The upper end of an air cylinder needs closing. Datum is the barrel's end face, z = 0, on the barrel's axis.

The barrel is aluminium, 80 mm bore and 86 mm outside. Four rods, 11.1 mm thick, rise past it on a 75 mm square. Their M10 threads run from z = 16 to z = 46 and must still take two washers and a nut, 12.2 mm high together, and a dome nut above. Each rod pulls down with 17.5 kN.

The piston returns upward and stops at z = -10 on your part, with a soft ring, 34 mm inside and 48 mm outside. From that position air must reach the piston's face both inside and outside the ring. Air comes from the left through a G1/4 fitting at up to 7 bar, in bursts, ten times a minute. A neighbouring round cap begins 47.5 mm behind the axis. Yearly need: 300.

Air gives only 0.7 x 5,027 = 3.5 kN; the rods' clamp is the larger load. 6061-T6 carries both and needs only a thin anodised skin against damp air.

The square is milled to 94 x 94, which covers the rods' washers and stays short of the cap behind. It is 22 thick. That leaves 4.4 mm above and below the G1/4 thread in its side, and enough rod above for both nuts. The rods pass 12 mm holes.

A turned spigot, 10 long, centres the barrel, carries a 3 mm O-ring, and ends at z = -10 as the piston's stop.

The air way is an 8 mm drilling from the port, met by a 12 mm drilling from below at 20.5 from the axis. That hole spans radii 14.5 to 26.5, while the soft ring covers 17 to 24. So it opens on both sides of the ring, and air loads the piston inside and outside it from the first moment.

The part in OpenSCAD (millimetres):

```openscad
// Top cap.

$fn = 96;
eps = 0.01;

// G1/4 thread
G14_D = 13.157;      // major diameter
G14_PITCH = 1.337;
G14_CORE = 11.8;     // tap drill
PORT_DEPTH = 12.5;
PORT_RUN_OUT = 1.6;  // pitches of drilled hole under a blind thread
LOCATING = 0.04;     // comes off a spigot
HEAD_W = 94;
HEAD_CORNER = 3;
CAP_T = 22;
BOOST_BORE = 80;
TIE_PITCH = 75;
TIES = [for (sy = [-1, 1], sx = [-1, 1]) [sx * TIE_PITCH / 2, sy * TIE_PITCH / 2]];
TIE_HOLE = 12;
AIR_DRILL = 8;
CROSSING = 2;        // a drilling goes this far past the axis of the one that it meets
SPIGOT_H = 10;
SPIGOT_LEAD = 1;
CORD_GROOVE_W = 4;
CORD_GROOVE_DEEP = 2.5;
BOOST_AIR_X = -20.5;
BOOST_AIR_D = 12;

// A hole along +z that ends in the point of a 118 degree drill.
module drill(d, depth) {
    rotate_extrude()
        polygon([[0, -eps], [d / 2, -eps], [d / 2, depth], [0, depth + 0.3 * d]]);
}

// ISO 228 G1/4 port, along +z.
module port() {
    drill(G14_CORE, PORT_DEPTH + PORT_RUN_OUT * G14_PITCH);
    translate([0, 0, -eps])
        cylinder(d = G14_D, h = PORT_DEPTH + eps);
}

// Centres a barrel, and carries the O-ring that seals it.
module spigot(barrel_bore) {
    r = (barrel_bore - LOCATING) / 2;
    rotate_extrude($fn = 192)
        difference() {
            polygon([
                [0, eps], [r, eps],
                [r, -SPIGOT_H + SPIGOT_LEAD], [r - SPIGOT_LEAD, -SPIGOT_H],
                [0, -SPIGOT_H]
            ]);
            translate([barrel_bore / 2 - CORD_GROOVE_DEEP, -(SPIGOT_H + CORD_GROOVE_W) / 2])
                square([CORD_GROOVE_DEEP + 0.5, CORD_GROOVE_W]);
        }
}

// The square of the cylinder's heads, with the holes of the tie rods.
module head_blank(thickness) {
    linear_extrude(thickness)
        difference() {
            hull() {
                square([HEAD_W, HEAD_W - 2 * HEAD_CORNER], center = true);
                square([HEAD_W - 2 * HEAD_CORNER, HEAD_W], center = true);
            }
            for (p = TIES)
                translate(p) circle(d = TIE_HOLE);
        }
}

difference() {
    union() {
        head_blank(CAP_T);
        spigot(BOOST_BORE);
    }
    translate([-HEAD_W / 2, 0, CAP_T / 2])
        rotate([0, 90, 0]) {
            port();
            drill(AIR_DRILL, HEAD_W / 2 + BOOST_AIR_X);
        }
    // opens on both sides of the bumper
    translate([BOOST_AIR_X, 0, -SPIGOT_H])
        drill(BOOST_AIR_D, SPIGOT_H + CAP_T / 2 + CROSSING);
}
```
